Between the motor and the side brush of a robot vacuum sit two intermediate gears, and one part has to serve as both. Each turns on a fixed 2 mm pin. The motor's pinion, 12 teeth of module 0.5, drives the first at 13 mm centre distance; the first drives the second, also at 13 mm; the second drives the brush shaft's 44-tooth gear at 14 mm, which is 3.8 mm wide. The motor pinion's teeth are shifted outward by 0.3 module, and those of the shaft's gear inward by as much. Pinion and shaft are acetal. The second gear has 7.3 mm of height between its end faces. The first has 7.5 mm and starts 4.3 mm higher. The brush turns at 180 rpm with 0.12 N m at most, and the motor at about 7300 rpm. The gearbox is closed. With two in each robot, 600,000 are needed a year.

The speeds call for 40.7 to 1. The shaft gives 44 / 12, so the two equal stages must each give 40 / 12. Both gears therefore have a 40-tooth wheel and a 12-tooth pinion of module 0.5, and a single mould makes them.

The pinion is 4.3 mm long and the wheel 2.8 mm wide, 7.1 mm in all. Because the first gear stands one pinion length higher, its pinion meets the second one's wheel.

The second gear's pinion carries the most: 0.12 N m at 11 mm is 11 N, and 11 / (3.8 x 0.5 x 0.3) gives about 19 MPa at the tooth root. PA6 stands that, and runs well on the acetal pinion and shaft. Between the two gears, however, PA6 runs on PA6. That pair is lightly loaded, at 3.3 N, but its wear has to be tested.

The pinion teeth are shifted outward by 0.3 module against undercut, and the wheel's inward by as much, which keeps the centre distances. The bore of 2.2 mm runs freely on the pin.

The model, in CadQuery:

```python
"""Brush gear."""

import math
import cadquery as cq

PLAY = 0.2  # running play of moulded faces
PIN_D = 2
PIN_BORE = PIN_D + PLAY
SMALL_TEETH = 12
SHIFT = 0.3
BRUSH_MODULE = 0.5
BRUSH_TEETH = (40, 44)
BRUSH_RISE = 4.3
BRUSH_FACE = 2.8


def sin(angle):
    return math.sin(math.radians(angle))


def cos(angle):
    return math.cos(math.radians(angle))


def tan(angle):
    return math.tan(math.radians(angle))


def polar(radius, angle, about=(0, 0)):
    return about[0] + radius * cos(angle), about[1] + radius * sin(angle)


def toothed(module, teeth, shift=0, rise=0):
    """Involute teeth of 20 degrees with backlash; one tooth points along x."""
    pitch = module * teeth / 2
    base, tip, root = pitch * cos(20), pitch + module * (0.95 + shift), pitch - module * (1.25 - shift)
    middle = (base + tip) / 2

    def involute(r):
        return math.tan(math.acos(base / r)) - math.acos(base / r)

    def half(r):
        return math.degrees((math.pi / 2 + 2 * shift * tan(20) - 0.1) / teeth + involute(pitch) - involute(max(r, base)))

    def at(r, side, k):
        return polar(r, 360 * k / teeth + side * half(r))

    outline = cq.Workplane("XY", origin=(0, 0, rise)).moveTo(*at(root, -1, 0))
    for k in range(teeth):
        outline = (
            outline.lineTo(*at(base, -1, k))
            .threePointArc(at(middle, -1, k), at(tip, -1, k))
            .lineTo(*at(tip, 1, k))
            .threePointArc(at(middle, 1, k), at(base, 1, k))
            .lineTo(*at(root, 1, k))
        )
        if k < teeth - 1:
            outline = outline.lineTo(*at(root, -1, k + 1))
    return outline.close()


def pockets(wheel, hub, rim, low, high, web=1.8):
    """Leaves a web in the middle of a wheel."""
    for face, floor in ((low, (low + high - web) / 2), (high, (low + high + web) / 2)):
        pocket = (
            cq.Workplane("XZ")
            .polyline([(hub, face), (rim, face), (rim - 0.1, floor), (hub + 0.1, floor)])
            .close()
            .revolve(360, (0, 0), (0, 1))
        )
        wheel = wheel.cut(pocket)
    return wheel


pinion = toothed(BRUSH_MODULE, SMALL_TEETH, SHIFT).extrude(BRUSH_RISE)
wheel = toothed(BRUSH_MODULE, BRUSH_TEETH[0], -SHIFT, BRUSH_RISE).extrude(BRUSH_FACE)
gear = pockets(pinion.union(wheel), 4, 7.8, BRUSH_RISE, BRUSH_RISE + BRUSH_FACE)
gear = gear.cut(cq.Workplane("XY").circle(PIN_BORE / 2).extrude(10))

result = gear
```
